Each of a belt conveyor's four legs needs a foot that can be anchored to a workshop floor or stand loose on a dolly. Measured outward from the leg's axis, the foot meets the 30 mm square leg at 0, the flat 9 mm tip of a vertical M10 jack screw at 35 mm, and an M10 floor anchor at 67.5 mm, while a lug higher up the leg reaches out to 47.5 mm. It carries (60 + 25) × 9.81 × 0.6 = 500 N, through the leg or the jack screw, and 100 N along the conveyor when someone pushes it; the air is dry and dusty, and 400 are needed a year.

A flat plate does all of this: 6 mm S235, laser-cut to 80 × 100 mm, welded under the leg and then painted.

The leg stands near the inner end. The plate runs 20 mm inward from its axis, which leaves 5 mm beyond the tube for the weld, and 80 mm outward to take in the anchor. The 12 mm anchor hole has 6.5 mm of steel outside it. Its centre lies 20 mm beyond the lug, so a drill and a socket come straight down from above.

The jack screw needs a marked seat. A 6 mm hole is smaller than the screw's 9 mm tip, so the tip bears on the rim: 500 / (π/4 × (9² − 6²)) = 14 MPa. The plate lies flat under that point, so the force passes into the floor without bending it.

The part in CadQuery (millimetres):

```python
"""Foot plate."""

import cadquery as cq

PLATE_R = 2
FOOT_W, FOOT_L, FOOT_T, FOOT_HEEL = 80, 100, 6, 20
ANCHOR_D, ANCHOR_AT = 12, 67.5
JACK_AT = 35
JACK_SEAT_D = 6


def make_foot_plate():
    return (
        cq.Workplane("XY")
        .center(0, FOOT_L / 2 - FOOT_HEEL)
        .rect(FOOT_W, FOOT_L)
        .extrude(FOOT_T)
        .edges("|Z")
        .fillet(PLATE_R)
        # for an M10 floor anchor
        .cut(cq.Workplane("XY").center(0, ANCHOR_AT).circle(ANCHOR_D / 2).extrude(FOOT_T))
        # the jack screw's tip bears on its rim
        .cut(cq.Workplane("XY").center(0, JACK_AT).circle(JACK_SEAT_D / 2).extrude(FOOT_T))
    )


result = make_foot_plate()
```
